- Job: carry a unicycle's wheel bearing in the foot of a fork leg and stop the leg from sliding off it.
- Datum: the bearing's inner face, z = 0, with z pointing away from the wheel.
- Bearing: sealed, 20 x 37 x 9 mm, C3 clearance. Its outer ring must be held tight and located both ways; its inner ring, 25.5 mm across, turns and must stay free.
- Fork leg: 5 mm steel plate with its faces at z = 3 and z = 8, and a 42.2 mm hole.
- Turning neighbours: the hub flange's face is at z = -5.5; the crank's face is at z = 11.
- Load: about 2,900 N radially and 150 N along the axle, either way.
- The bearing must be replaceable.
- Rain and grit; 40,000 a year.

Between hub flange and crank there is 16.5 mm, so the housing is a short sleeve, 13.5 mm long. It is turned from S355 tube, which welds readily to the leg. A 45 mm rim stops against the leg's outer face and sets the depth.

The bore is 36.99 mm, a light press fit over the bearing's full 9 mm. Outside it, a 1 mm lip with a 34 mm opening overlaps the outer ring by 1.5 mm and stays well clear of the inner one. On the wheel side, a 39 mm groove, 1.6 mm wide, takes a standard circlip. Lip and clip carry the load along the axle, and removing the clip frees the bearing.

The wall is 2.5 mm round the seat and 1.5 mm under the groove. Welding would pull a finished seat out of round, so the seat is bored afterwards and masked while the leg is chromed.

CAD program (FreeCAD, mm):

```python
"""Bearing housing. It passes through the blade's eye up to its rim. The bearing's inner face lies at z = 0."""

import FreeCAD as App
import Part
from FreeCAD import Vector

BEARING_D = 37
BEARING_W = 9
BEARING_AT = 41
HOUSING_BORE = BEARING_D - 0.01
HOUSING_D, HOUSING_RIM_D, HOUSING_MOUTH, LIP_D, LIP_T = 42, 45, 3.5, 34, 1  # the outer ring lies between a lip and a circlip
CLIP_GROOVE_D = 39
CLIP_GROOVE_W = 1.6
BLADE_T = 5
BLADE_AT = 44

HOUSING_RIM_Z, HOUSING_END_Z = BLADE_AT + BLADE_T - BEARING_AT, BEARING_W + LIP_T

clip_groove = Part.makeCylinder(CLIP_GROOVE_D / 2, CLIP_GROOVE_W, Vector(0, 0, -CLIP_GROOVE_W))

mouth = Vector(0, 0, -HOUSING_MOUTH)
body = Part.makeCylinder(HOUSING_D / 2, HOUSING_MOUTH + HOUSING_RIM_Z, mouth)
rim = Part.makeCylinder(HOUSING_RIM_D / 2, HOUSING_END_Z - HOUSING_RIM_Z, Vector(0, 0, HOUSING_RIM_Z))
lip_hole = Part.makeCylinder(LIP_D / 2, HOUSING_MOUTH + HOUSING_END_Z, mouth)
bore = Part.makeCylinder(HOUSING_BORE / 2, HOUSING_MOUTH + BEARING_W, mouth)

housing = body.fuse(rim).cut(lip_hole).cut(bore)
mouth_edges = [e for e in housing.Edges if all(abs(v.Z + HOUSING_MOUTH) < 1e-6 for v in e.Vertexes)]
housing = housing.makeChamfer(0.5, mouth_edges).cut(clip_groove)

result = housing
Part.show(result)
```
